- Inner frame of a 0.4 kg ball robot; it ties shells, motors, wheels, boards and face together.
- Datum in mm: x across, y rearward, z up from the floor; ball centre (0, 0, 46), inside radius 49.
- Lower shell: screw bosses at (±15, ±25), tops at z 25.6; open tubes at (±16.5, ±17), tops at z 25, let in the upper shell's screws and their driver.
- Cell below: 18.6 diameter, along y, axis at z 23.8, held down by a 2 mm foam pad.
- Gearmotors: 12 x 10 section, axes from the ball's centre, 23° down to each side. Their clamps screw down at (±19.5, ±10), z 40.
- Wheel wells: level screws at y ±12, z 31.2, seats at x ±33.8.
- Circuit board: (±22, ±23.5), z 50.
- Charging pads in the belly: their two wires rise through the deck's edge at (26, 18.2).
- Upper shell: bosses of 4.4 at (±16.5, ±17), z 72, screwed from below.
- Face: level screws at (±24, -35.5, 43.5) and (±16, -38.5, 34).
- Motor torque 80 mN m; falls of 0.5 m.
- 50,000 a year, three mould slides at most.

Motors, wheels, boards and face are located from this piece, so one moulding avoids adding up tolerances. PC-ABS is chosen for toughness in a fall.

A deck 1.8 thick lies at z 25. An arch over the cell stiffens it and presses the foam from 2 to about 1.4. Side and front walls 1.6 thick stand on the deck, and a rib with a slanted notch seats each motor.

Four towers rise to the upper shell. They are 6.8 across at the tip with a 4.4 bore, so a screw and driver pass up inside to a floor 1.6 thick. A recess 0.8 deep centres each shell boss.

Posts, towers and clamp bosses are drawn upward with 0.6° draft. The wells' and face's bosses are level and point to three sides, which uses exactly three slides. On the deck, ribs and bosses have R0.4 at the root and walls R0.8, to keep cracks from starting there. The level bosses, which hold the wheel wells and the face in a fall, have R0.4 where they meet the walls too, since a crack would start from a sharp corner there.

The part in CadQuery (millimetres):

```python
"""Chassis."""

import math
import cadquery as cq

BALL_R = 51
CENTRE_Z = 46
CAMBER = 23
DRAFT, RIB = 0.6, 1.2
CORNER_R = 0.8
ROOT_R = 0.4
PILOT_D = 1.6
CLEAR_D = 2.3
BOSS_D = 4.4
CELL_D = 18.6
CELL_Z = 23.8
DECK_Z, DECK_T, DECK_X, DECK_FRONT, DECK_REAR, DECK_RECESS = 25, 1.8, 28, -30, 29, 0.6
TUNNEL_Z = 34.5
CELL_PAD_W = 8
TOWER_X, TOWER_Y, TOWER_Z, TOWER_D, TOWER_BORE, TOWER_FLOOR = 16.5, 17, 72, 6.8, 4.4, 1.6
DECK_SCREW_X, DECK_SCREW_Y = 15, 25
SIDE_X, FRONT_Y, FRONT_IN, FRONT_STEP, FRONT_OUT = DECK_X - 1.1, DECK_FRONT + 1.2, 9.5, 20.5, 27.5  # middles of the walls; where the front wall starts, rises and ends
POST_X, POST_Y = 22, 23.5
CLAMP_X = 19.5
CLAMP_Y = 10
CLAMP_Z = 40
SEAT_T = 2.2  # slanted screw seats of the wheel wells and the face carrier
FACE_SCREWS = [(24, -35.5, 43.5), (16, -38.5, 34)]  # where the carrier meets the chassis
WELL_FRONT = 38.7
WELL_BACK, WELL_SCREW, MOTOR_FACE = 37.1, 12, 36.4
MOTOR_W = 12
MOTOR_T = 10
DRIVE_Z = 50


def sin(angle):
    return math.sin(math.radians(angle))


def cos(angle):
    return math.cos(math.radians(angle))


def tan(angle):
    return math.tan(math.radians(angle))


SIDES = (1, -1)
DOWN = cq.Vector(0, 0, -1)
CENTRE = (0, 0, CENTRE_Z)
WHEELS = [cq.Plane(CENTRE, xDir=(0, s, 0), normal=(s * cos(CAMBER), 0, -sin(CAMBER))) for s in SIDES]
WELL_MID = (WELL_BACK + WELL_FRONT) / 2


def four(x, y, z=0):
    return [(a * x, b * y, z) for a in SIDES for b in SIDES]


def mirrored(half):
    """A whole outline from its half at +x."""
    return half + [(-x, y) for x, y in reversed(half)]


def at(places, tool):
    """Copies of a solid at points or locations."""
    return cq.Workplane("XY").pushPoints(places).eachpoint(tool)


def boss(d, length):
    """A drafted boss that is d across at its tip and grows toward -z."""
    return cq.Solid.makeCone(d / 2, d / 2 + length * tan(DRAFT), length, dir=DOWN)


def pilot(depth):
    """The cored, drafted hole of a thread-forming screw, with its lead-in."""
    mouth = PILOT_D / 2 + 0.03
    core = cq.Solid.makeCone(mouth, mouth - depth * tan(DRAFT), depth, dir=DOWN)
    return core.fuse(cq.Solid.makeCone(mouth + 0.3, mouth - 0.1, 0.4, dir=DOWN))


def rib(length, thick, height):
    """A drafted rib along x, with its crest on z = 0."""
    grow = height * tan(DRAFT)
    return (
        cq.Workplane("XY")
        .wedge(length + 2 * grow, height, thick + 2 * grow, grow, grow, length + grow, thick + grow,
               centered=(True, False, True))
        .rotate((0, 0, 0), (1, 0, 0), 90)
        .translate((0, 0, -height))
        .val()
    )


def tunnel_section(out):
    """The arch over the cell, or an outline that lies so far outside it."""
    return mirrored([(CELL_D / 2 + 0.9 + out, DECK_Z), (CELL_D / 2 + 0.6 + out, CELL_Z + 5 + 0.4 * out), (CELL_PAD_W / 2 + 0.3 + 0.4 * out, TUNNEL_Z + out)])


def roots(body, spots):
    """The edges whose centres are nearest to the spots."""
    return body.newObject([body.edges(cq.selectors.NearestToPointSelector(spot)).val() for spot in spots])


top, wall_t, wall_z, wall_end = DECK_Z + DECK_T, 1.6, DECK_Z + 11, 15.5
high, low = FACE_SCREWS[0][2] + 3, FACE_SCREWS[1][2] + 3.5
well_x, well_z = WELL_MID * cos(CAMBER) - SEAT_T / 2, CENTRE_Z - WELL_MID * sin(CAMBER)
deck_l, deck_y = DECK_REAR - DECK_FRONT, (DECK_REAR + DECK_FRONT) / 2

chassis = (
    cq.Workplane("XY", origin=(0, deck_y, DECK_Z))
    .box(2 * DECK_X, deck_l, DECK_T, centered=(True, True, False))
    .edges("|Z and >Y")
    .fillet(5)
)
# way for the charging pads' wires
chassis = chassis.cut(cq.Workplane("XY", origin=(DECK_X, 18.2, DECK_Z)).slot2D(8, 3.6).extrude(DECK_T))

# Side walls and the stepped front wall, rounded into the deck and into each other
side_walls = [cq.Location((s * SIDE_X, (DECK_FRONT + 0.5 + wall_end) / 2, wall_z), (0, 0, 90)) for s in SIDES]
front_walls = [(s * (FRONT_IN + FRONT_OUT) / 2, FRONT_Y, high) for s in SIDES]
chassis = chassis.union(at(side_walls, rib(wall_end - DECK_FRONT - 0.5, wall_t, wall_z - DECK_Z - 1)))
chassis = chassis.union(at(front_walls, rib(FRONT_OUT - FRONT_IN, wall_t, high - DECK_Z - 1)))
x, y = SIDE_X - wall_t / 2, FRONT_Y + wall_t / 2
corners = [spot for s in SIDES for spot in ((s * x, (y + wall_end) / 2, top), (s * (FRONT_IN + x) / 2, y, top), (s * x, y, (top + wall_z) / 2))]
chassis = roots(chassis, corners).fillet(CORNER_R)
chassis = chassis.cut(at([cq.Location((0, DECK_FRONT, low), (180, 0, 0))], rib(2 * FRONT_STEP, 4 * wall_t, high - low)))

# Cross ribs that carry the motors
cross_ribs = [cq.Location((s * 14, 0, CLAMP_Z - 1), (0, 0, 90)) for s in SIDES]
chassis = chassis.union(at(cross_ribs, rib(MOTOR_W + 4, RIB, CLAMP_Z - DECK_Z - 2)))
chassis = chassis.edges(cq.selectors.BoxSelector((-15, -9, top - 0.01), (15, 9, top + 0.01))).fillet(ROOT_R)
for wheel in WHEELS:
    chassis = chassis.cut(
        cq.Workplane(wheel)
        .workplane(offset=10)
        .center(0, -MOTOR_T / 2)
        .box(MOTOR_W + 0.1, 2 * MOTOR_T, MOTOR_FACE, centered=(True, False, False))
    )

# Towers for the upper shell, posts for the boards, bosses for the clamps
towers = four(TOWER_X, TOWER_Y, TOWER_Z + 0.8)
chassis = chassis.union(at(towers, boss(TOWER_D, TOWER_Z - top + 1.8)))
chassis = roots(chassis, four(TOWER_X, TOWER_Y, top)).fillet(ROOT_R)
chassis = (
    chassis
    .cut(at(towers, cq.Solid.makeCone(BOSS_D / 2 + 0.4, BOSS_D / 2 + 0.1, 0.8, dir=DOWN)))
    .cut(at(towers, cq.Solid.makeCylinder(CLEAR_D / 2, 4, dir=DOWN)))
    .cut(at(four(TOWER_X, TOWER_Y, TOWER_Z - TOWER_FLOOR), boss(TOWER_BORE, TOWER_Z)))
)
for x, y, z in ((POST_X, POST_Y, DRIVE_Z), (CLAMP_X, CLAMP_Y, CLAMP_Z)):
    chassis = chassis.union(at(four(x, y, z), boss(BOSS_D, z - top + 1)))
    chassis = roots(chassis, four(x, y, top)).fillet(ROOT_R)
    chassis = chassis.cut(at(four(x, y, z), pilot(6))).cut(at(four(x, y, z - 7.2), boss(2, z)))

# Level bosses for the wheel wells and the face, drawn by three slides and rounded into the walls
well_bosses = [cq.Plane((s * well_x, y, well_z), xDir=(0, 1, 0), normal=(s, 0, 0)).location for s in SIDES for y in (-WELL_SCREW, WELL_SCREW)]
chassis = chassis.union(at(well_bosses, boss(BOSS_D, well_x - DECK_X + 1)))
chassis = roots(chassis, four(SIDE_X + wall_t / 2, WELL_SCREW, well_z)).fillet(ROOT_R)
chassis = chassis.cut(at(well_bosses, pilot(well_x - DECK_X + 2.5)))
for x, y, z in FACE_SCREWS:
    length = DECK_FRONT - y
    face_bosses = [cq.Plane((s * x, y, z), xDir=(1, 0, 0), normal=(0, -1, 0)).location for s in SIDES]
    chassis = chassis.union(at(face_bosses, boss(BOSS_D, length + 1)))
    chassis = roots(chassis, [(s * x, FRONT_Y - wall_t / 2, z) for s in SIDES]).fillet(ROOT_R)
    chassis = chassis.cut(at(face_bosses, pilot(min(length + 2.5, 8.4))))

# Tunnel over the cell
arch = (
    cq.Workplane("XZ", origin=(0, DECK_REAR, 0))
    .polyline(tunnel_section(wall_t))
    .close()
    .extrude(deck_l)
    .edges("|Y")
    .edges("not <Z")
    .fillet(CORNER_R + wall_t)
)
# its feet run into the deck
arch = arch.union(
    cq.Workplane("XY", origin=(0, deck_y, DECK_Z)).box(CELL_D + 7, deck_l, DECK_T, centered=(True, True, False))
)
arch = roots(arch, [(s * (CELL_D / 2 + 0.8 + wall_t), deck_y, top) for s in SIDES]).fillet(CORNER_R)
hollow = (
    cq.Workplane("XZ")
    .polyline(tunnel_section(0))
    .close()
    .extrude(BALL_R, both=True)
    .edges("|Y")
    .edges("not <Z")
    .fillet(CORNER_R)
)
chassis = chassis.union(arch).cut(hollow)

deck_screws = four(DECK_SCREW_X, DECK_SCREW_Y, DECK_Z)
chassis = (
    chassis
    .cut(at(deck_screws, cq.Solid.makeCone(BOSS_D / 2 + 0.3, BOSS_D / 2 + 0.1, DECK_RECESS)))
    .cut(at(deck_screws, cq.Solid.makeCylinder(CLEAR_D / 2, DECK_T)))
)

result = chassis
```
